The drive board in a robot arm's large joints gets hot, and the only good heat sink is the motor casing on the far side of the brake. Please design the piece that carries the heat across. Allow 5 W.

Heights count from the casing's rear face, radii from the joint's axis, all on one radial line. The casing's flat face reaches out to 39.5 mm radius and has an M3 thread, 5 mm deep, at 35.6 mm. The brake fills everything up to 31 mm radius and 14 mm high. The board and its carrier end at 29.5 mm radius. The board's rear face is at 30.5 mm. Its transistors lie under a soft thermal pad, 18 mm long radially, 10 mm wide and 2.5 mm thick, which begins at 9.8 mm radius. The pad lies on the board, and the transistors sink into it. The pad must be pressed, and the board mustn't carry the part. 2,000 a year, two in each arm.

The heat has to go out over the pad, then down past the brake, so the shape is an L. Common aluminium angle won't do, since its legs are equally thick and these are 8 and 4 mm. I mill the L from 12 mm thick flat bar in 6063, which conducts well, and cut the foot and the arm's underside in one clamping, as the height between them sets the pad's gap. A 6 mm cutter leaves a 3 mm radius in the inner corner, not drawn, which clears the board and the pad.

The upright runs from 31.8 to 39.8 mm radius, 0.8 mm clear of the brake. The arm reaches in to 9.8 mm and covers the whole pad. Its underside is at 33 mm, which is the board's face plus the pad, so the transistors press the pad by their own height; at 4 mm thick it ends at 37 mm.

The screw hole runs down the upright. A 6 mm counterbore, 21.5 mm deep, leaves 15.5 mm under the head, so a common M3 × 20 holds it with 4.5 mm of thread. The counterbore costs some section: I estimate about 4 K/W through the metal, or 20 K at 5 W, to be measured.

The model, in CadQuery:

```python
"""Heat bridge."""

import cadquery as cq

CLEARANCE = {2.5: 2.9, 3: 3.4, 4: 4.5, 5: 5.5, 6: 6.6, 8: 9}
SENSOR_H, SENSOR_GAP, MAGNET_T = 0.9, 0.6, 0.8
HUB_CLEAR = 1
HUB_FLOOR = 1.5
HUB_GAP = 0.5
OUTPUT_HUB_T = 3.6
ENCODER_T = 1
SPACER = 5
BOARD_T = 1.6
BRIDGE_RADII = (9.8, 31.8, 39.8)
BRIDGE_SCREW_R = 35.6
BRIDGE_W = 12
BRIDGE_T = 4
BRIDGE_GRIP = 15.5
GAP_PAD = (18, 10, 2.5)
BRAKE_LEN = 14

# heights above the front of the brake
hub_floor = BRAKE_LEN + HUB_CLEAR + HUB_FLOOR
magnet_z = hub_floor + HUB_GAP + OUTPUT_HUB_T
encoder_z = magnet_z + MAGNET_T + SENSOR_GAP + SENSOR_H
drive_z = encoder_z + ENCODER_T + SPACER

BRIDGE_H = drive_z + BOARD_T + GAP_PAD[2] + BRIDGE_T


def heat_bridge_outline():
    tip, inner, outer = BRIDGE_RADII
    return [(inner, 0), (outer, 0), (outer, BRIDGE_H), (tip, BRIDGE_H), (tip, BRIDGE_H - BRIDGE_T), (inner, BRIDGE_H - BRIDGE_T)]


def make_heat_bridge():
    """Leads the heat of the drive board's transistors past the brake into the motor casing."""
    return (
        cq.Workplane("XZ")
        .polyline(heat_bridge_outline())
        .close()
        .extrude(BRIDGE_W / 2, both=True)
        .faces(">Z")
        .workplane(origin=(BRIDGE_SCREW_R, 0, BRIDGE_H))
        .cboreHole(CLEARANCE[3], 6, BRIDGE_H - BRIDGE_GRIP)
    )


result = make_heat_bridge()
```
